- Closes the starboard end of a drone's wing and must come off for access to the aileron's hinge wire.
- Datum in mm: x aft from the nose, y from the centreline, z up from the ground.
- Meets the wing at y 832: chord x 554–740, 12 % aerofoil. May reach y 1,150.
- The wing's 12 mm spar stands out to y 856 at x 605, z 222.5.
- The wing offers a socket for a tongue: x 632.8–647.2, z 215.5–224.9, 16.5 deep, with a screw hole from below at x 640, y 824.
- The 2 mm hinge wire stands out 6 at about x 708, z 214. The tip must keep it from sliding out.
- Air load: about 16 N up in a pull-out.
- Light rain, −10 to 40 °C, knocks in transport.
- 60 a year.

One screw has to release the tip, so everything else slides. The spar enters a 24 mm deep sleeve and carries the bending. A 14 × 9 mm tongue stops rotation and holds an M3 insert for the screw from below. Its end is tapered, which helps it start. A blind hole in the tip covers the hinge wire's end and traps it without another fastener.

The tip ends at y 1,000 and droops: its leading edge falls from z 220 to 168 while the chord narrows from 186 to 62 mm. This doubly curved shape is simple to sinter in PA12 and needs no mould.

The skin is 1.15 mm thick to withstand handling, with one windowed rib at y 900. Outboard of y 966 the thin end is solid. Two windows in the root face let the powder out.

CAD program (FreeCAD, mm):

```python
"""Wing tip right."""

import math
import FreeCAD as App
import Part
from FreeCAD import Vector

SKIN = 0.9
RIB = 0.9
PLAY = 0.2  # a side, in printed sockets and sleeves
EDGE = 0.9  # thickness of trailing edges
WING_FOIL = (0.12, 0.04, EDGE)  # thickness, camber, trailing edge
WING = [(125, 470, 728, 220, 201), (832, 554, 740, 220, 208)]
DROOP = [WING[1], (850, 559, 741, 218, 207), (870, 569, 742, 213, 205), (910, 598, 746, 201, 198), (950, 635, 751, 189, 188), (980, 670, 755, 177, 177), (1000, 697, 759, 168, 168)]
TIP_Y = WING[1][0]
AILERON_HINGE = 0.826


def between(rows, at):
    """The row at that station, on a smooth curve through the rows; a straight one through two."""
    k = min(max(sum(r[0] <= at for r in rows) - 1, 0), len(rows) - 2)
    a, b = rows[k], rows[k + 1]
    h = b[0] - a[0]
    t = (at - a[0]) / h

    def rate(i, j):
        spans = [(q[0] - p[0], (q[j] - p[j]) / (q[0] - p[0])) for p, q in zip(rows[max(i - 1, 0):], rows[max(i - 1, 0) + 1:i + 2])]
        (h0, s0), (h1, s1) = spans[0], spans[-1]
        return (s0 * h1 + s1 * h0) / (h0 + h1) if s0 * s1 else 0

    return (at, *((1 + 2 * t) * (1 - t) ** 2 * a[j] + t * (1 - t) ** 2 * h * rate(k, j) + t * t * (3 - 2 * t) * b[j] + t * t * (t - 1) * h * rate(k + 1, j) for j in range(1, len(a))))


def steps(a, b, count):
    return [a + (b - a) * k / (count - 1) for k in range(count)]


def block(x0, x1, y0, y1, z0, z1):
    return Part.makeBox(x1 - x0, y1 - y0, z1 - z0, Vector(x0, y0, z0))


def bore(d, depth, at, way, lead=0.5):
    """A hole from a point along a direction, with a lead-in."""
    cone = Part.makeCone(d / 2 + 2 * lead, d / 2, 2 * lead, at - way * lead, way)
    return cone.fuse(Part.makeCylinder(d / 2, depth - lead, at + way * lead, way))


def spline(points):
    curve = Part.BSplineCurve()
    curve.interpolate(Points=points, Parameters=[float(k) for k in range(len(points))])
    return curve.toShape()


def closed(points):
    """An aerofoil's outline: one curve round the nose and a straight trailing edge."""
    return Part.Wire([spline(points), Part.LineSegment(points[-1], points[0]).toShape()])


def foil_at(row, foil, u, side=0, inset=0.0):
    """The point at u of the chord on a section's upper face (side 1), lower face (-1) or camber line (0)."""
    (y, x0, x1, z0, z1), (thick, camber, edge) = row, foil

    def point(s):
        v = s * s
        half = 5 * thick * (0.2969 * abs(s) - 0.126 * v - 0.3516 * v ** 2 + 0.2843 * v ** 3 - 0.1036 * v ** 4) * (x1 - x0) + edge / 2 * v
        arch = camber * ((0.8 * v - v * v) / 0.16 if v < 0.4 else (0.2 + 0.8 * v - v * v) / 0.36) * (x1 - x0)
        return Vector(x0 + (x1 - x0) * v, y, z0 + (z1 - z0) * v + arch + math.copysign(half, s) * abs(side))

    s = math.sqrt(u) * (side or 1)
    along = (point(s + 1e-4) - point(s - 1e-4)).normalize() if inset else Vector()
    return point(s) + Vector(along.z, 0, -along.x) * inset


def chord_parts(last=1.0):
    """(u, side) from the upper trailing edge round the nose to the lower one."""
    return [(last * (1 - math.cos(k / 14 * math.pi * 0.75)) / (1 - math.cos(math.pi * 0.75)), 1 if k >= 0 else -1) for k in range(14, -15, -1)]


def foil_points(row, foil, inset=0.0, last=1.0):
    return [foil_at(row, foil, u, side, inset) for u, side in chord_parts(last)]


def panel(rows, foil, y0, y1, inset=0.0, last=1.0, count=10):
    """A lifting surface between two span stations; with inset, the room inside it."""
    sections = [closed(foil_points(between(rows, y), foil, inset, last)) for y in steps(y0, y1, count)]
    return Part.makeLoft(sections, True, False, False, 8)


LEAD_IN = 1
OUTER_SPAR = (605, 222.5, 12, 856)
TIP_RIB = 900
TIP_TONGUE, TIP_SCREW = (633, 647, 16, 215.5, 224.5), (640, TIP_Y - 8, 211.5)  # x from, to, length, underside, top; the screw's head
WIRE_D = 2
WIRE_GRIP = 6


def tapered(*outlines):
    return Part.makeLoft([Part.makePolygon(points + points[:1]) for points in outlines], True, True)


def tongue_along(x0, x1, z0, z1, *stations):
    """A tongue or its slot along y; each station is a y and how much wider it is there, a side."""
    return tapered(*([Vector(x0 - more, y, z0 - more), Vector(x1 + more, y, z0 - more), Vector(x1 + more, y, z1 + more), Vector(x0 - more, y, z1 + more)] for y, more in stations))


def insert_hole(d, length, at, deep=1.5):
    """For a heat-set insert from a point up, with room for the screw's tip."""
    return Part.makeCylinder(d / 2 + 0.5, length + deep + 0.2, at - Vector(0, 0, 0.2))


def hinge_frame(rows, foil, u, y):
    """z outward along the hinge line, x aft."""
    row = between(rows, y)
    centre = foil_at(row, foil, u)
    aft = (centre - foil_at(row, foil, u - 0.08)).normalize()
    way = (foil_at(rows[1], foil, u) - foil_at(rows[0], foil, u)).normalize()
    x = aft - way * aft.dot(way)
    return App.Placement(centre, App.Rotation(x, way.cross(x), way, "ZXY"))


AILERON = (WING, WING_FOIL, AILERON_HINGE)
AILERON_WIRE = hinge_frame(*AILERON, TIP_Y - 0.3)


def tube_along(tube, y0, y1, more=0.0):
    x, z, d, _ = tube
    return Part.makeCylinder((d + more) / 2, y1 - y0, Vector(x, y0, z), Vector(0, 1, 0))


def oval_windows(rows, foil, y, windows):
    """Cutters for oval windows, each given by its x, half length and half height."""
    row = between(rows, y)
    cuts = []
    for x, long, high in windows:
        u = (x - row[1]) / (row[2] - row[1])
        centre = foil_at(row, foil, u) - Vector(0, 3, 0)
        aft = (foil_at(row, foil, u + 0.01) - foil_at(row, foil, u - 0.01)).normalize()
        up = aft.cross(Vector(0, 1, 0))
        oval = Part.Ellipse(centre + aft * long, centre + up * high, centre)
        cuts.append(Part.Face(Part.Wire(oval.toShape())).extrude(Vector(0, 6, 0)))
    return cuts


def rib(rows, foil, y, windows, thick=RIB):
    """A rib with oval windows."""
    row = between(rows, y)
    plate = block(row[1] - 5, row[2] + 5, y - thick / 2, y + thick / 2, row[3] - 30, row[3] + 30)
    return plate.cut(oval_windows(rows, foil, y, windows))


def sleeve(tube, y0, y1, web):
    return [tube_along(tube, y0, y1, 2 * (PLAY + RIB)), block(tube[0] - web / 2, tube[0] + web / 2, y0, y1, 190, 250)]


def wing_tip():
    """Slides on to the spar and traps the aileron's wire; one screw from below holds its tongue."""
    tx0, tx1, long, low, high = TIP_TONGUE
    wire = AILERON_WIRE.toMatrix()

    room = panel(DROOP, WING_FOIL, TIP_Y + 1.2, 966, SKIN + 0.25, 0.85, 9)
    room = room.cut([rib(DROOP, WING_FOIL, TIP_RIB, [(660, 40, 4)]), *sleeve(OUTER_SPAR, TIP_Y, OUTER_SPAR[3] + 1.5, 5)])
    room = room.cut([block(tx0 - 1, tx1 + 1, TIP_Y, TIP_Y + 6, 190, 250), block(-4, 4, -12, 12, 0, WIRE_GRIP + 2.5).transformed(wire)])

    tip = panel(DROOP, WING_FOIL, TIP_Y, DROOP[-1][0], count=10).cut(room)
    tip = tip.fuse(tongue_along(tx0, tx1, low, high, (TIP_Y - long, -LEAD_IN), (TIP_Y - long + 1.5 * LEAD_IN, 0), (TIP_Y + 0.5, 0)))

    spar_hole = bore(OUTER_SPAR[2] + 2 * PLAY, OUTER_SPAR[3] + 0.3 - TIP_Y, Vector(OUTER_SPAR[0], TIP_Y, OUTER_SPAR[1]), Vector(0, 1, 0))
    wire_hole = Part.makeCylinder((WIRE_D + 0.8) / 2, WIRE_GRIP + 1.5, Vector(0, 0, -1)).transformed(wire)
    tip = tip.cut([spar_hole, wire_hole])
    tip = tip.cut(insert_hole(3, 4, Vector(TIP_SCREW[0], TIP_SCREW[1], low)))
    tip = tip.cut(oval_windows(DROOP, WING_FOIL, TIP_Y, [(578, 11, 5), (672, 14, 3.5)]))
    return tip.removeSplitter()


result = wing_tip()
Part.show(result)
```
